A hardened steel gear spins at up to about 10,000 rpm just above the aluminium floor of a servo's gear case, and this part keeps the two from rubbing. Both sit around a fixed pin of 0.99 mm. The gap from floor to gear is 0.1 mm.

The pin's hole in the floor has a flared mouth 1.27 mm across, and the gear's bore opens to 1.2 mm at its lower face. The thrust is light, the place is greased, and the gear stack above needs 0.03 mm of end play although part lengths vary. 4,000 are used a year.

Brass runs well against hardened steel and spares the softer aluminium floor. C360 turns cleanly, so the washer is bored and parted off from bar.

It is 0.1 mm thick to fill the gap. Washers are sorted by thickness at assembly, which sets the end play without tight lengths on every part of the stack. The 1.05 mm bore drops over the pin with 0.06 mm to spare. The outside is 2.2 mm, so about 0.5 mm of width bears on the floor and on the gear beyond their flared holes.

The model, in build123d:

```python
"""Shim."""

from collections import namedtuple
from build123d import *

Mesh = namedtuple("Mesh", "module pinion wheel angle shift addendum clearance backlash z face")
MESH = {
    1: Mesh(0.15, 12, 43, 20, 0.4, 0.95, 0.35, 0.024, -0.8, 0.4),  # motor to gear 1, low on the first pin
    2: Mesh(0.15, 12, 44, 20, 0.4, 0.95, 0.35, 0.024, -0.3, 0.4),  # to gear 2, low on the second pin
    3: Mesh(0.15, 14, 42, 25, 0.3, 0.95, 0.2, 0.02, 0.2, 0.6),  # back to gear 3, high on the first pin
    4: Mesh(0.2, 12, 30, 25, 0.2, 0.95, 0.2, 0.02, 0.9, 1.25),  # to gear 4, high on the second pin
    5: Mesh(0.25, 11, 27, 25, 0.4, 0.9, 0.25, 0.02, 2.25, 2.45),  # to the output gear
}
SLIP = 0.05
END_PLAY = 0.03
BORE_A = 1.0
BORE_B = 1.2
Bearing = namedtuple("Bearing", "bore d width ring z")
UPPER = Bearing(4.0, 7.0, 2.0, 4.75, 4.8)
GEAR_TOP = {1: MESH[3].z, 2: MESH[4].z, 3: MESH[5].z, 4: UPPER.z - END_PLAY}  # both ends of each gear are ground
RIB_Z = 2.6
WELL_Z = -0.9
Spacer = namedtuple("Spacer", "d bore z top")
SPACER = {
    0: Spacer(2.2, BORE_A + SLIP, WELL_Z, MESH[1].z),
    1: Spacer(1.9, BORE_A + SLIP, GEAR_TOP[3] + END_PLAY, RIB_Z),
    2: Spacer(1.6, BORE_B + SLIP, WELL_Z, MESH[2].z),
}
UP = (Align.CENTER, Align.CENTER, Align.MIN)
n = 0

size = SPACER[n]
with BuildPart() as spacer:
    Cylinder(size.d / 2, size.top - size.z, align=UP)
    Hole(size.bore / 2)

result = spacer.part
```
